A hydraulic cylinder on a moving platform leaks a little oil past its rod guide. This pipe carries it down beside the barrel to a hose.

- Top end: seats in a cutting-ring elbow for 22 mm pipe, whose narrowest way is 9 mm.
- Bottom end: 1,618 mm below that seat, where a flexible drain hose takes over.
- Two plastic stays, 20 mm thick, hold it 80 and 660 mm above the bottom end, in 22.5 mm holes.
- The pipe's axis runs 120 mm from the barrel's axis; the barrel is 130 mm across. The cylinder's head, beside the pipe's top 174 mm, is 185 mm across.
- Oil at next to no pressure; the pipe swings and shakes with the cylinder.
- Indoors, handled during service.
- 72 a year.

With hardly any pressure inside, stiffness and cleanliness decide this pipe, not strength. The elbow fixes the outside at 22 mm. A 2 mm wall leaves an 18 mm bore, twice the elbow's 9 mm, so the pipe never holds the leakage back.

I take stainless 316 tube, which needs no plating or paint inside or out. It is sawn square to 1,618 mm and stays straight. The elbow turns the flow at the top, so the pipe needs no bend, and the cutting ring grips plain tube, so it needs no thread.

At 120 mm from the barrel's axis the pipe clears the barrel by 120 - 11 - 65 = 44 mm, and the wider head by 120 - 11 - 92.5 = 16.5 mm. The longest free length, from the upper stay to the elbow, is about 950 mm.

CAD program (build123d, mm):

```python
"""Drain pipe."""

import math
from build123d import *

Z = Vector(0, 0, 1)
SIDES = (-1, 1)
STROKE = 1524
SPIGOT = 20
BARREL_FROM = 330
PISTON_L = 90
PISTON_AT = BARREL_FROM + SPIGOT
BARREL_TO = PISTON_AT + PISTON_L + STROKE + SPIGOT
HEAD_L = 176
FITTING_SEAT = 16  # from the drain port's axis down to the pipe's top end, in the elbow
DRAIN_PIPE = ("tube", 22, 2)
DRAIN_FROM = 540
DRAIN_PORT = 14
CUTS = []


def sin(degrees):
    return math.sin(math.radians(degrees))


def cos(degrees):
    return math.cos(math.radians(degrees))


def outline(corners, z=0):
    """A flat face through corners (x, y) or (x, y, radius)."""
    corners = [tuple(c) for c in corners]
    face = Face(Wire.make_polygon([c[:2] for c in corners]))
    for x, y, radius in (c for c in corners if len(c) > 2 and c[2]):
        face = face.fillet_2d(radius, [face.vertices().sort_by_distance((x, y, 0))[0]])
    return Pos(0, 0, z) * face


def oblong(length, width, r=0, x=0, y=0):
    return outline([(x + i * length / 2, y + j * width / 2, r) for i, j in ((-1, -1), (1, -1), (1, 1), (-1, 1))])


def plate(face, thickness, mode=Mode.ADD):
    """Plates lie about their middle plane, so that one turned over serves the other side."""
    extrude(Pos(0, 0, -thickness / 2) * face, thickness, dir=Z, mode=mode)


def stock(section, length, mitres=(0, 0)):
    """A sawn length along z, its middle at the origin; the mitres lean across x."""
    CUTS.append((section, length, mitres))
    kind, *s = section
    face = {
        "round": lambda d: Face(Wire.make_circle(d / 2)),
        "tube": lambda d, t: Face(Wire.make_circle(d / 2), [Wire.make_circle(d / 2 - t)]),
        "rect": oblong,
        "box": lambda w, h, t, r: Face(oblong(w, h, r).outer_wire(), [oblong(w - 2 * t, h - 2 * t, r - t).outer_wire()]),
        "channel": lambda w, h, t: outline([(-w / 2, 0), (w / 2, 0), (w / 2, h), (w / 2 - t, h), (w / 2 - t, t), (t - w / 2, t), (t - w / 2, h), (-w / 2, h)]),
    }[kind](*s)
    plate(face, length + 2 * s[0] * any(mitres))
    if any(mitres):
        for end, mitre in zip(SIDES, mitres):
            split(bisect_by=Plane(Z * end * length / 2, z_dir=(end * sin(mitre), 0, -end * cos(mitre))))


DRAIN_L = BARREL_TO + HEAD_L + DRAIN_PORT - FITTING_SEAT - DRAIN_FROM

with BuildPart() as part:
    stock(DRAIN_PIPE, DRAIN_L)

result = part.part
```
